A breaker truck is driven along by a screw, and this bracket ties the screw's bronze nut to the truck's deck. Take the screw's axis as datum. The deck's underside is 31 mm above it, and deck ribs 60 mm deep end 50 mm to each side. From each of these ends a 4 mm gusset, as deep as the rib, runs 118 mm back under the deck to a bulkhead. The nut has a 50 mm body pointing forward and a 96 × 52 mm flange behind, with two M10 screws 37 mm either side of the axis. Below the axis pass a 6 × 12 mm bar, centred 63 mm down with 5 mm humps on its top edge, and a 12 mm rod 80 mm down; both slide lengthways. A switch bracket hangs on the front by two M4 screws, 22 mm to the left, 34 and 45 mm down. Thrust is 3 kN either way, and 7.5 kN forward if the crank is forced against its stop. 600 a year.

Thrust has to reach the deck by a short path, so this is a flat 10 mm plate welded under the deck, its upright edges meeting the ribs over their full 60 mm. The gussets behind the ribs back those edges. Without them 7.5 kN, 31 mm below the deck, would bend the 49.5 mm of plate left beside the nut with 280 MPa; between them the plate sees under 100 MPa. So backed, S235 is ample here, and it welds well.

The nut's body passes a 50.5 mm seat. Only 5.75 mm of plate would remain above it, so the seat is cut through to the deck. Racking in, the flange hangs on its two screws at 1.5 kN each, held by threads tapped through the 10 mm; forced outward, the flange simply presses on the plate.

Below the ribs the plate tapers to a tongue, just wide enough to surround the sliding parts: a 13.5 mm hole for the rod, and an 8 × 18 mm window that lets bar and humps through. The M4 holes are tapped too. Laser cutting gives the outline and openings; only the round holes are drilled or tapped.

The model, in CadQuery:

```python
"""Nut bracket, seen from the front: x runs to the right from the screw's axis, y is the height above the ground under the truck's wheels
(the screw's axis lies at 670), and z runs forward from the face on which the nut's flange lies."""

import cadquery as cq

WALL = 4
CASE_TOP = 705
DECK_Z = CASE_TOP - WALL
SCREW_X = -140
SCREW_Z = 670
BAR_Z = 607
BAR_H = 12
LOCK_ROD_Z = 590
NUT_D = 50
NUT_W = 100
NUT_T = 10
NUT_SCREW_X = 37
HUMP_H = 5
SENSOR_BOLTS = [(SCREW_X - 22, 625), (SCREW_X - 22, 636)]
DECK_RIB_H = 60
ROD_D = 12

half, knee, seat = NUT_W / 2, DECK_Z - DECK_RIB_H, NUT_D + 0.5

bracket = (
    cq.Workplane("XY")
    .polyline([(-half, DECK_Z), (-half, knee), (-18, 572), (18, 572), (half, knee), (half, DECK_Z)])
    .close()
    .extrude(NUT_T)
    .edges("|Z")
    .edges("<Y")
    .fillet(8)
)

bracket = (
    bracket.faces(">Z")
    .workplane(origin=(0, 0, 0))
    .pushPoints([(0, SCREW_Z)])
    .hole(seat)
    .pushPoints([(0, (SCREW_Z + DECK_Z) / 2)])
    .rect(seat, DECK_Z - SCREW_Z)
    .cutBlind(-NUT_T)
    .pushPoints([(-NUT_SCREW_X, SCREW_Z), (NUT_SCREW_X, SCREW_Z)])
    .hole(10)
    .pushPoints([(0, LOCK_ROD_Z)])
    .hole(ROD_D + 1.5)
    .pushPoints([(x - SCREW_X, z) for x, z in SENSOR_BOLTS])
    .hole(4)
    .pushPoints([(0, BAR_Z + HUMP_H / 2)])
    .rect(8, BAR_H + HUMP_H + 1)
    .cutBlind(-NUT_T)
)

result = bracket
```
